- Frame of a wafer pin lifter, 400 a year, at most 0.7 kg. Datum: rear face and lift axis.
- Motor, at the rear: pilot 48.97 mm, 2 mm high; four M4 screws on a 47.14 mm square, flange 56 mm square.
- Slide, inserted from the rear: 19 mm guide rings work from 67 to 126 mm; a 25 mm rim with buffer stops on a face at 66 mm (290 N). Its 0.9 mm vane stands 22 mm above the axis. A 4 mm cross pin, fitted afterwards and locked from below, carries 7 mm rollers that travel from 77 to 105.5 mm. An M3 set screw, put in from above at 117.5 mm once the nose is locked, holds the push rod in the slide.
- Chuck: face at 145 mm, two M4 screws 44 mm apart, tightened from behind; 100 N; 30 mm clearance hole beyond.
- Bellows flange, 20.8 mm: step at 156 mm. Nose, 20.97 mm: seats at 170.5 mm, locked by two M3 cone screws from below at 166.5 mm.
- Sensor block, 16.3 mm wide, underside 13.5 mm above the axis, slides on top; with its sensors and screws it needs the room from 78 to 122 mm. Ledge 16 mm above the axis. M3 lock: 110 mm along, 12 mm aside. M4 × 0.5 trim screw: face at 82 mm, 23 mm aside, 22.5 mm up.

The mass limit decides the metal. This shape has about 217 cm³: 0.6 kg in 6061-T6, but 1.7 kg in steel. It is milled from bar, since its bores, slots and threads must be cut in any case.

The rear is a 56 mm square to match the motor's flange. Ahead of it the body narrows to 31 mm, which leaves 3 mm beside the 7 mm heads of the chuck screws and 50 mm behind the ears for a key. Each ear is 12 × 5.5 mm and sees about 5 MPa at 50 N.

The slide enters with its vane on: the 22 mm high vane clears the 46 mm cavity, and the 3.4 mm top slot lets it on past the cavity's floor. The slot runs on ahead of the vane, so that the rod's M3 screw and its key can pass, with 0.2 mm a side. The side slots are 7.06 mm high: they guide the rollers, and the cross pin goes in through them. A 4.5 mm hole underneath lets the key reach the pin's lock. The sensor pocket is 16.5 mm wide, 0.1 mm a side over the block, with 3.5 mm corners for the cutter.

The part in CadQuery (millimetres):

```python
"""Body."""

import math

import cadquery as cq

LEAD_IN = 0.4
CLEAR = {2: 2.4, 2.5: 2.9, 3: 3.4, 4: 4.5}  # clearance holes
PITCH = {2: 0.4, 2.5: 0.45, 3: 0.5, 4: 0.7}
RUN_OUT = 3                                 # blind holes are drilled so much deeper than their thread
SET_D = 3
BOX, BOX_END_Y = 56, 89.5
NECK, NECK_END_Y = 31, 145
EAR_SPAN, EAR_HIGH, EAR_THICK, EAR_HOLES, EAR_CORNER, EAR_ROOT = 55, 12, 5.5, 44, 2.5, 3.5
BARREL_D, BARREL_END_Y = 28, 170.5
POCKET, POCKET_Y, POCKET_Z, POCKET_CORNER = 16.5, (73.5, 143), 13, 3.5
LEDGE_Y, LEDGE_Z = (82, 132.5), 16
FLAG_SLOT, FLAG_SLOT_END_Y = 3.4, 142
SIDE_SLOT, SIDE_SLOT_Y = 7.06, (52.5, 137)
PILOT_D, PILOT_DEEP = 49, 2.5
CAVITY_D, CAVITY_END_Y = 46, 66
BORE_D = 19
CUFF_SEAT_D, CUFF_Y = 21, 156
NOSE_SCREW_Y = 166.5
NOSE_SCREW_ANGLES = (225, 315)
NEMA23, FLANGE_TAP = 47.14, 11              # NEMA 23 square of M4 screws
CROSS_PIN_Y = 105
LOCK_X = 12
LOCK_Y = 110
LOCK_TAP = 6
THUMB_X = 23
THUMB_Z = 22.5
THUMB_THREAD = 4
THUMB_PITCH = 0.5
THUMB_TAP = 13
FORWARD = cq.Plane(origin=(0, 0, 0), xDir=(-1, 0, 0), normal=(0, 1, 0))


def square(side):
    """The four corners of a hole square."""
    return [(i * side / 2, j * side / 2) for i, j in ((1, 1), (-1, 1), (-1, -1), (1, -1))]


def tapped(d, deep):
    """A blind tapped hole from z = 0 down: the thread, and the drilled run-out under it."""
    core = d - PITCH[d]
    return [(0, 0), (d, 0), (d, -deep), (core, -deep), (core, -deep - RUN_OUT), (0, -deep - RUN_OUT - core * 0.18)]


def blind_hole(points):
    """A round piece about the z axis, from (diameter, z) points."""
    return (
        cq.Workplane("XZ")
        .polyline([(d / 2, z) for d, z in points])
        .close()
        .revolve(360, (0, 0, 0), (0, 1, 0))
    )


THUMB_CORE = THUMB_THREAD - THUMB_PITCH
THUMB_HOLE = [(0, 0), (THUMB_THREAD, 0), (THUMB_THREAD, -THUMB_TAP), (THUMB_CORE, -THUMB_TAP),
              (THUMB_CORE, -THUMB_TAP - RUN_OUT), (0, -THUMB_TAP - RUN_OUT - THUMB_CORE * 0.3)]

body = cq.Workplane(FORWARD).rect(BOX, BOX).extrude(BOX_END_Y)
body = body.union(cq.Workplane(FORWARD).rect(NECK, BOX).extrude(NECK_END_Y))

# Mounting ears
ear_plane = cq.Workplane(FORWARD).workplane(offset=NECK_END_Y)
ears = (
    ear_plane.rect(EAR_SPAN, EAR_HIGH)
    .extrude(-EAR_THICK)
    .edges("|Y")
    .fillet(EAR_CORNER)
    .union(ear_plane.rect(NECK, BOX).extrude(-EAR_THICK))
)
ears = (
    ears.edges("|Y")
    .filter(lambda e: abs(abs(e.Center().x) - NECK / 2) < 0.01 and abs(e.Center().z) < EAR_HIGH)
    .fillet(EAR_ROOT)
    .cut(ear_plane.rarray(EAR_HOLES, 1, 2, 1).circle(CLEAR[4] / 2).extrude(-EAR_THICK))
)
body = body.union(ears)
body = body.union(ear_plane.circle(BARREL_D / 2).extrude(BARREL_END_Y - NECK_END_Y))

# Motor pilot, cavity, carriage bore and the seat of cuff and nose
bore = [(0, 0), (PILOT_D + 2 * LEAD_IN, 0), (PILOT_D, LEAD_IN), (PILOT_D, PILOT_DEEP), (CAVITY_D, PILOT_DEEP),
        (CAVITY_D, CAVITY_END_Y), (BORE_D + 2 * LEAD_IN, CAVITY_END_Y), (BORE_D, CAVITY_END_Y + LEAD_IN),
        (BORE_D, CUFF_Y), (CUFF_SEAT_D, CUFF_Y), (CUFF_SEAT_D, BARREL_END_Y - LEAD_IN),
        (CUFF_SEAT_D + 2 * LEAD_IN, BARREL_END_Y), (0, BARREL_END_Y)]
body = body.cut(blind_hole(bore).rotate((0, 0, 0), (1, 0, 0), -90))

# Sensor pocket, and the ledge on which the bracket slides
body = body.cut(
    cq.Workplane("XY", origin=(0, sum(POCKET_Y) / 2, POCKET_Z))
    .rect(POCKET, POCKET_Y[1] - POCKET_Y[0])
    .extrude(BOX)
    .edges("|Z")
    .fillet(POCKET_CORNER)
)
body = body.cut(
    cq.Workplane("XY", origin=(0, LEDGE_Y[0], LEDGE_Z))
    .box(BOX, LEDGE_Y[1] - LEDGE_Y[0], BOX, centered=False)
)

# Slot for the flag and the push rod's set screw, open to the rear
body = body.cut(cq.Workplane("XY").slot2D(2 * FLAG_SLOT_END_Y, FLAG_SLOT, 90).extrude(BOX))

# Side slots for the rollers
body = body.cut(
    cq.Workplane("YZ", origin=(0, sum(SIDE_SLOT_Y) / 2, 0))
    .slot2D(SIDE_SLOT_Y[1] - SIDE_SLOT_Y[0], SIDE_SLOT)
    .extrude(BOX, both=True)
)

# Tapped holes for the motor, the lock screw and the thumbscrew
flange_hole = blind_hole(tapped(4, FLANGE_TAP)).val()
body = body.cut(
    cq.Workplane("XZ")
    .pushPoints(square(NEMA23))
    .eachpoint(lambda loc: flange_hole.moved(loc), True)
)
body = body.cut(blind_hole(tapped(3, LOCK_TAP)).translate((LOCK_X, LOCK_Y, LEDGE_Z)))
body = body.cut(
    blind_hole(THUMB_HOLE)
    .rotate((0, 0, 0), (1, 0, 0), -90)
    .translate((THUMB_X, LEDGE_Y[0], THUMB_Z))
)

# From below: tapped holes for the nose's screws, and the key's way to the cross pin's screw
for angle in NOSE_SCREW_ANGLES:
    a = math.radians(angle)
    outward = cq.Plane(origin=(0, NOSE_SCREW_Y, 0), xDir=(0, 1, 0), normal=(-math.cos(a), 0, math.sin(a)))
    body = body.cut(cq.Workplane(outward).circle(SET_D / 2).extrude(BARREL_D))
body = body.cut(cq.Workplane("XY", origin=(0, CROSS_PIN_Y, 0)).circle(CLEAR[4] / 2).extrude(-BOX))

result = body
```
